- This piece lengthens a server's fixed side rail to suit posts 650 to 839 mm apart over their outer faces. It must slide by hand and carry bending at any length.
- Datums: chassis side, rear post's outer face, centre line.
- Front rail: 37 mm over its walls, which lie 1.4 to 6.3 mm from the chassis. It ends 602 mm behind the front post. Two rims on its web, within 7 mm of the centre line, stand 8.3 mm out. So do two nubs, 572 mm behind the front post and 11.8 mm each side of centre, 6.4 mm wide at their base.
- Rear bracket: same 37 mm section, web's outer face 6.3 mm out, reaching 47 mm from the rear post; 3 mm rivets at 38 mm, 11.8 mm each side of centre.
- A guide stud with a 3 mm tail sits on the centre line at 269.5 mm.
- Room: 44.45 mm in height; 325 mm forward from the rear post.
- Load: a couple of about 65 N at the overlap in the deepest rack.
- Indoor use; 120,000 a year.

Bending has to pass from one rail to the other without a clamp, so the extension is a plain channel that fits over the front rail's walls with 0.1 mm a side. It is 268 mm long and starts 29.5 mm from the rear post, which leaves 60 mm of overlap at 839 mm.

Its web rides on the rims and the nubs, 2 mm above the neighbours' webs. Two feet are lanced from it and stepped down those 2 mm to lie on the bracket, where they are riveted. Two skids at the front end are stepped down in the same way and run on the front rail's web, outside the rims. They lie in line with the nubs, and at 839 mm they are still 15 mm ahead of them. Lancing makes all four from the same sheet, with no spacers.

The piece is 39.6 mm high over its walls, so it stays within the unit. It is 1.2 mm DC01 from a progressive die, zinc plated. The close fit over the walls is the size to watch in the tool.

CAD program (CadQuery, mm):

```python
"""Extension.

Origin on the centre line, at the end 29.5 mm from the rear post's outer face, and on the web's inner face, 8.3 mm from the chassis side.
x is upright in the rack, y runs forward from the rear post, z outward from the chassis.
"""

from math import cos, radians, sin
import cadquery as cq

T, INNER_T = 1.2, 1.5  # sheet of this piece and its neighbours, and of the server's own rail, which slides in the front rail
BEND_R = 1.2
TIGHT_R = 0.8
SLIDE_T = 6.3  # from the chassis side to the outer face of the neighbours' webs
WEB_Z = SLIDE_T - T
OUTER_W = 37
WEB_PLAY, LIP_PLAY = 0.4, 0.6  # of the server's own rail, off the front rail's web and off its lips
TRACK = WEB_PLAY + INNER_T + LIP_PLAY
LIP_Z = WEB_Z - TRACK - T
BEAD_H = 2
RIVET_HOLE = 3.1
EXT_L, EXT_PLAY, EXT_Z = 268, 0.1, SLIDE_T + BEAD_H
EXT_HOLE_YS, EXT_HOLE = (14.5, 133.5, 149, 254), 4.5
FOOT_X, FOOT_W, FOOT_ANGLE = 11.8, 9, 35
FOOT_RIVET_Y, SKID_L = 8.5, 12
FEET = [(16.5, -1, 13, RIVET_HOLE, FOOT_RIVET_Y),  # root, way, length, hole and its y: riveted to the bracket
        (EXT_L - SKID_L, 1, SKID_L, 3.5, EXT_L - 4)]  # skids on the front rail's web
GUIDE_Y = 240


def joggle(step, angle, radius, t=T):
    """Two opposite bends that offset a sheet by step: the moves, and the length that they span."""
    a, arcs = radians(angle), 2 * radius + t
    slope = (abs(step) - arcs * (1 - cos(a))) / sin(a)
    turn = angle if step > 0 else -angle
    return [(turn, radius), slope, (-turn, radius)], arcs * sin(a) + slope * cos(a)


def k_factor(radius, t):
    return 0.38 if radius <= t else 0.43 if radius <= 3 * t else 0.5


def developed(moves, t=T):
    """Length of the flat that a row of moves takes."""
    return sum(radians(abs(m[0])) * (m[1] + k_factor(m[1], t) * t) if isinstance(m, tuple) else m for m in moves)


FOOT_STEP, FOOT_RUN = joggle(-BEAD_H, FOOT_ANGLE, BEND_R)


def channel(width, depth, length):
    """A length of channel, open downwards, by its inside width and depth."""
    outside = (
        cq.Workplane("XY", origin=(0, 0, -depth))
        .box(width + 2 * T, length, depth + T, centered=(True, False, False))
        .edges("|Y and >Z").fillet(TIGHT_R + T)
    )
    inside = (
        cq.Workplane("XY", origin=(0, 0, -depth))
        .box(width, length, depth, centered=(True, False, False))
        .edges("|Y and >Z").fillet(TIGHT_R)
    )
    return outside.cut(inside)


def foot(root, way, length):
    """A joggled foot, bent down from the web at root."""
    a, outer_r = radians(FOOT_ANGLE), BEND_R + T
    end = root + way * (FOOT_RUN + length - developed(FOOT_STEP))

    def upper(radius, angle):
        """Point on the bend at the web."""
        return root + way * radius * sin(angle), radius * cos(angle) - BEND_R

    def lower(radius, angle):
        """Point on the bend at the foot's flat."""
        return root + way * (FOOT_RUN - radius * sin(angle)), outer_r - BEAD_H - radius * cos(angle)

    return (
        cq.Workplane("YZ")
        .moveTo(*upper(outer_r, 0))
        .threePointArc(upper(outer_r, a / 2), upper(outer_r, a))
        .lineTo(*lower(BEND_R, a))
        .threePointArc(lower(BEND_R, a / 2), lower(BEND_R, 0))
        .lineTo(end, T - BEAD_H)
        .lineTo(end, -BEAD_H)
        .lineTo(*lower(outer_r, 0))
        .threePointArc(lower(outer_r, a / 2), lower(outer_r, a))
        .lineTo(*upper(BEND_R, a))
        .threePointArc(upper(BEND_R, a / 2), upper(BEND_R, 0))
        .close()
        .extrude(FOOT_W / 2, both=True)
    )


extension = channel(OUTER_W + 2 * EXT_PLAY, EXT_Z - LIP_Z, EXT_L)

for root, way, length, hole, hole_y in FEET:
    notches = (
        cq.Workplane("XY", origin=(0, 0, T / 2))
        .pushPoints([(x, root + way * length / 2) for x in (-FOOT_X, FOOT_X)])
        .box(FOOT_W, length, T)
    )
    holes = (
        cq.Workplane("XY", origin=(0, 0, -BEAD_H))
        .pushPoints([(-FOOT_X, hole_y), (FOOT_X, hole_y)])
        .circle(hole / 2)
        .extrude(T)
    )
    extension = extension.cut(notches)
    for x in (-FOOT_X, FOOT_X):
        extension = extension.union(foot(root, way, length).translate((x, 0, 0)))
    extension = extension.cut(holes)

web_holes = cq.Workplane("XY").pushPoints([(0, y) for y in EXT_HOLE_YS]).circle(EXT_HOLE / 2).extrude(T)
guide_hole = cq.Workplane("XY").center(0, GUIDE_Y).circle(RIVET_HOLE / 2).extrude(T)

result = extension.cut(web_holes).cut(guide_hole)
```
